Two equal sprockets carry the drive from a crawler's front axle to its rear axle, 431.8 away, at 1:1 inside a greased, sealed case. Design the sprocket. Heights are from the inner bearing's face.

- Chain: 08B-1, pitch 12.7, rollers 8.51, 7.75 between inner plates, plates 11.8 high. Its middle plane is at 15. The loop has 82 links.
- Axle: 25 k6, with a parallel key 8 × 7 × 25 sunk 4 deep, from 5 to 30.
- The outer bearing's face is at 35. The part also spaces the two bearings and may touch only their inner rings, 33.6 outside.
- The case's walls are 42 from the axle's centre.
- Peak torque 65 N m at 12 rpm, in both directions.
- Needed: 48 a year.

The loop fixes the tooth count: two runs of 431.8/12.7 = 34 pitches leave 82 - 68 = 14 links for two half wraps, so 14 teeth. The pitch radius is 28.5, and 65 N m pulls the chain with 2.3 kN.

So few teeth meet the rollers often, so the part is 42CrMo4: turned, teeth milled, keyway broached, hardened, then ground in the bore. The teeth are 7.2 wide for the 7.75 between plates, with chamfered tips to lead the chain on.

The hub is 35 long and fills the space between the bearings. Its ends step down to 33.5 for 1.5, so they press on the inner rings only. At 40 diameter it stays 2.6 below the chain's plates and leaves 4.2 of steel over the keyway. The end steps have no room for that: the keyway reaches 15.8 from the centre, and 16.3 at its corners, inside a radius of 16.75, which would leave a bridge of 0.95, and only 0.45 at the corners. That could crack in hardening and shed chips into the bearings, so before hardening the keyway is milled open through both end steps, 8 wide and 1.5 deep. The key carries 65/0.0125 = 5.2 kN on 17 × 3 mm, or 102 MPa.

The part in CadQuery (millimetres):

```python
"""Sprocket."""

from math import cos, pi, radians, sin
import cadquery as cq

LEAD = 0.5  # lead-in chamfer
KEYS = {25: (8, 7, 4), 12: (4, 4, 2.5)}  # DIN 6885 by shaft: width, height, depth in the shaft
KEY_PLAY = 0.3
CHAIN_PITCH = 12.7
ROLLER_D = 8.51
CASE_X = 80
BEARING_BORE = 25
BEARING_W = 15
BEARING_LIP, BEARING_SPAN = 2, 50
INNER_BEARING_X = CASE_X + BEARING_LIP
OUTER_BEARING_X = INNER_BEARING_X + BEARING_SPAN
SPROCKET_X = INNER_BEARING_X + BEARING_W
TEETH, SPROCKET_D, SPROCKET_HUB_D, TOOTH_W, CHAIN_Z = 14, 62, 40, 7.2, 15
SPROCKET_L = OUTER_BEARING_X - SPROCKET_X
PITCH_R = CHAIN_PITCH / 2 / sin(pi / TEETH)
NOSE_D, NOSE_L = 33.5, 1.5  # bears on a bearing's inner ring only


def keyway_reach(shaft):
    _, height, depth = KEYS[shaft]
    return shaft / 2 - depth + height + KEY_PLAY


SPROCKET_BORE = BEARING_BORE + 0.03


def tooth_gap():
    """The gap round one roller on the +x axis: its seat, and flanks struck from the next rollers."""
    seat_r = ROLLER_D / 2 + 0.05
    step = 2 * pi / TEETH
    flank_r = CHAIN_PITCH - seat_r
    high = []
    for a in (0, 18, 36):
        angle = step / 2 - pi / 2 + radians(a)
        high.append((PITCH_R * cos(step) + flank_r * cos(angle), PITCH_R * sin(step) + flank_r * sin(angle)))
    low = [(x, -y) for x, y in high]
    return (
        cq.Workplane("XY")
        .moveTo(*low[2])
        .threePointArc(low[1], low[0])
        .threePointArc((PITCH_R - seat_r, 0), high[0])
        .threePointArc(high[1], high[2])
        .close()
        .extrude(SPROCKET_L)
    )


hub = (
    cq.Workplane("XY", origin=(0, 0, NOSE_L))
    .circle(SPROCKET_HUB_D / 2)
    .extrude(SPROCKET_L - 2 * NOSE_L)
    .edges("%CIRCLE")
    .chamfer(LEAD)
)
rim = (
    cq.Workplane("XY", origin=(0, 0, CHAIN_Z - TOOTH_W / 2))
    .circle(SPROCKET_D / 2)
    .extrude(TOOTH_W)
    .edges("%CIRCLE")
    .chamfer(1)
)
body = (
    cq.Workplane("XY")
    .circle(NOSE_D / 2)
    .extrude(SPROCKET_L)
    .union(hub)
    .union(rim)
    .cut(cq.Workplane("XY").circle(SPROCKET_BORE / 2).extrude(SPROCKET_L))
    .faces("<Z or >Z")
    .edges(cq.selectors.RadiusNthSelector(0))
    .chamfer(LEAD)
)

gap = tooth_gap()
for i in range(TEETH):
    body = body.cut(gap.rotate((0, 0, 0), (0, 0, 1), 90 + 360 * i / TEETH))

key_w = KEYS[BEARING_BORE][0]
body = body.cut(cq.Workplane("XY").box(keyway_reach(BEARING_BORE), key_w, SPROCKET_L, centered=(False, True, False)))
# The keyway is open through both end steps, where it would leave only a thin bridge
for z in (0, SPROCKET_L - NOSE_L):
    body = body.cut(cq.Workplane("XY", origin=(0, 0, z)).box(NOSE_D, key_w, NOSE_L, centered=(False, True, False)))

result = body
```
